Two sheet steel boxes hang on the generator's terminal housing. One holds the main breaker and the other the controller. Both devices have to stand well forward of the box's back, so that their fronts come through the cover. We want one support that suits both, so 300 a year.

Zero is the device's centre, on the inside of the box's back.
- The device's mounting face is 188 mm forward. Its lugs cover 320 x 144 mm and are 10 mm thick, with 5.5 mm holes 150 mm left and right, 60 mm up and down.
- The back has a cable opening that reaches 155 mm left and right, and bolt heads that start 227 mm out.
- In the controller's box, other devices begin 118 mm below zero.

The worst load is the breaker: 11 kg, centred 52 mm in front of its mounting face. Its toggle takes an estimated 120 N up or down, 151 mm in front of that face. The boxes keep out rain.

A raised seat with cables passing behind it suggests a hat section: a flat top, two legs and two feet, all from one strip. It is 3 mm DC01, laser cut, folded four times, then welded into its box and powder coated with it.

The legs stand 190 mm from the middle, outside the cable opening. The feet turn outward and end at 215 mm, 12 mm short of the bolt heads. The strip is 160 mm high, enough for the devices' 144 mm lugs, and stays 38 mm above the devices below it.

Weight and toggle both act up and down, along the legs' 160 mm width. At the back they give 108 N x 240 mm + 120 N x 339 mm = 66.6 N m. Two legs of 3 x 160 mm have 25,600 mm3, so the stress in them is 2.6 MPa.

Top and bottom are open. A hand reaches the nuts of the four M5 screws, which are 20 mm from the edges.

CAD program (build123d, mm):

```python
"""Breaker bridge. Zero is the centre of the device's mounting face. y points to the box's back, whose inside is at y = 188, and z points up."""

from math import radians, tan
from build123d import *

X = Vector(1, 0, 0)
Y = Vector(0, 1, 0)
Z = Vector(0, 0, 1)
ADD, CUT = Mode.ADD, Mode.SUBTRACT
T = 2  # sheet of the boxes; the bridge's own is BRIDGE_T
CLEAR = {4: 4.5, 5: 5.5, 6: 6.6, 8: 9, 10: 11, 12: 13.5, 16: 17.5}
BRIDGE_H, BRIDGE_L, BRIDGE_W, BRIDGE_T, BRIDGE_HOLES, EAR_T = 188, 380, 160, 3, (300, 120), 10


def route(points, radii, closed=False):
    """A wire through points, with its corners rounded."""
    spots, corners, edges = [Vector(p) for p in points], [], []
    for k, (p, r) in enumerate(zip(spots, radii)):
        if r and (closed or 0 < k < len(spots) - 1):
            u, v = (spots[k - 1] - p).normalized(), (spots[(k + 1) % len(spots)] - p).normalized()
            setback = r / tan(radians(u.get_angle(v)) / 2)
            corners.append((p + u * setback, -u, p + v * setback))
        else:
            corners.append((p, None, p))
    for k, (start, heading, end) in enumerate(corners):
        following = corners[(k + 1) % len(corners)][0]
        if heading is not None:
            edges.append(Edge.make_tangent_arc(start, heading, end))
        if (closed or k < len(corners) - 1) and (following - end).length > 1e-6:
            edges.append(Edge.make_line(end, following))
    return Wire(edges)


def outline(corners):
    """A sketch with these corners; a third number rounds the corner."""
    if not isinstance(corners, list):
        return corners
    return Face(route([c[:2] for c in corners], [sum(c[2:]) for c in corners], closed=True))


def mirrored(half):
    """The corners of an outline that is symmetric about u = 0."""
    return half + [(-u, *rest) for u, *rest in half[::-1] if u]


def spaced(pitch, count, middle=0):
    return [middle + pitch * (k - (count - 1) / 2) for k in range(count)]


def bend_radius(t):
    return t if t < 6 else 1.5 * t if t < 12 else 2 * t


def folded(points, t=T):
    """The section of a folded sheet. The metal lies to the left of the points; a third number is an inside radius."""
    spots, face, back = [Vector(p[:2]) for p in points], [], []
    lefts = [Z.cross(b - a).normalized() for a, b in zip(spots, spots[1:])]
    for point, p, m, n in zip(points, spots, lefts[:1] + lefts, lefts + lefts[-1:]):
        q, turn, r = p + (m + n) * t / (1 + m.dot(n)), round(m.cross(n).Z, 6), sum(point[2:]) or bend_radius(t)
        face.append((p.X, p.Y, turn and r + t * (turn > 0)))
        back.append((q.X, q.Y, turn and r + t * (turn < 0)))
    return face + back[::-1]


def pad(axis, start, end, *sketches, mode=ADD):
    """Extrudes sketches along an axis. They are drawn in (y, z), (x, z) or (x, y)."""
    plane = Plane(axis * start, x_dir=Y if axis == X else X, z_dir=-Y if axis == Y else axis)
    extrude([plane * outline(sketch) for sketch in sketches], end - start, dir=axis, mode=mode)


def site(x, y, z, way=Z):
    """The place of a fastener: under its head, which points this way."""
    return Plane((x, y, z), z_dir=way).location


def within(frame, places):
    return [frame * place for place in places]


def holes(places, d, depth, home=Pos()):
    """Drills at the fasteners' places. home: where the piece lies in their frame."""
    with Locations(*within(home.inverse(), places)):
        Cylinder(d / 2, depth, align=(Align.CENTER, Align.CENTER, Align.MAX), mode=CUT)


BRIDGE_SCREWS = [site(x, -EAR_T, z, -Y) for x in spaced(BRIDGE_HOLES[0], 2) for z in spaced(BRIDGE_HOLES[1], 2)]

half = BRIDGE_L / 2
with BuildPart() as bridge:
    pad(Z, -BRIDGE_W / 2, BRIDGE_W / 2, folded(mirrored([(-half - 25, BRIDGE_H - BRIDGE_T), (-half, BRIDGE_H - BRIDGE_T), (-half, 0)]), BRIDGE_T))
    holes(BRIDGE_SCREWS, CLEAR[5], EAR_T + BRIDGE_T)

result = bridge.part
```
